- Closes and fairs the front of an underwater motor on a survey boat.
- Datum: the front face of the motor's base; distances run aft from it.
- Base: 36 mm across at the face, swelling in a smooth curve to 40 mm at 12 mm aft.
- In the face: a central bore of 13 mm, and two M3 threads 11.5 mm either side of the axis.
- In the bore: the shaft's end turns 12 mm aft of the face and must not be touched.
- Above the axis the face also shows potted wire joints, to be covered.
- The cone comes off to reach the shaft's collar.
- Water at up to a few metres a second, with silt, weed and salt. Thrust does not pass through it.
- Ten a year.

Nothing heavy acts on this piece, so its shape follows the water and the screwdriver. Ten a year do not pay for a mould, and powder-printed PA12 stands salt water and needs no supports on a round form.

The outside carries on the base's curve from 36 mm and closes in a blunt, round nose 17 mm ahead of the face, leaving no step to catch weed. A spigot 12.6 mm across and 3 mm long enters the 13 mm bore and centres the cone. It ends 9 mm short of the turning shaft. A 0.5 mm chamfer leads it in.

Two M3 cap screws go in from the front. Their heads sink into 6.2 mm pockets, inside the curve, and bear on 4 mm of nylon. With the screws out the cone pulls straight off, and the collar can be reached without disturbing the potted joints.

The model, in CadQuery:

```python
"""Nose cone. Z runs aft, and the front face of the motor's base lies at z = -24."""

import cadquery as cq

HUB_D = 40
NOSE_Z = (-41, -12)
BASE_Z = (-24, 6)
NOSE_SCREW_R = 11.5
NOSE_SCREW_GRIP = 4
WEB_Z = (-3, 0)
COLLAR_BORE = 13
CLEAR = {3: 3.4, 4: 4.5, 5: 5.5}
SIDES = (-1, 1)
NOSE_SEAT_Z = BASE_Z[0] - NOSE_SCREW_GRIP


def nose_form():
    """The rounded nose, from its tip to a wall inside the motor's base; the nose cone and the base share it."""
    (tip, full), hub = NOSE_Z, HUB_D / 2
    return (
        cq.Workplane("XZ")
        .moveTo(hub, full)
        .bezier([(hub, full - 16), (hub / 2, tip), (0, tip)], includeCurrent=True)
        .lineTo(0, WEB_Z[0])
        .lineTo(hub, WEB_Z[0])
        .close()
        .revolve(360, (0, 0, 0), (0, 1, 0))
    )


base_face = cq.Workplane("XY", origin=(0, 0, BASE_Z[0]))
screw_points = [(side * NOSE_SCREW_R, 0) for side in SIDES]
seat = cq.Workplane("XY", origin=(0, 0, NOSE_SEAT_Z)).pushPoints(screw_points)

nose = (
    nose_form()
    .cut(base_face.circle(HUB_D).extrude(HUB_D))
    .cut(seat.circle(3.1).extrude(-HUB_D))
    .cut(seat.circle(CLEAR[3] / 2).extrude(HUB_D))
    # spigot in the base's bore, ahead of the shaft and its collar
    .union(base_face.circle(COLLAR_BORE / 2 - 0.2).extrude(3))
    .faces(">Z")
    .edges()
    .chamfer(0.5)
)

result = nose
```
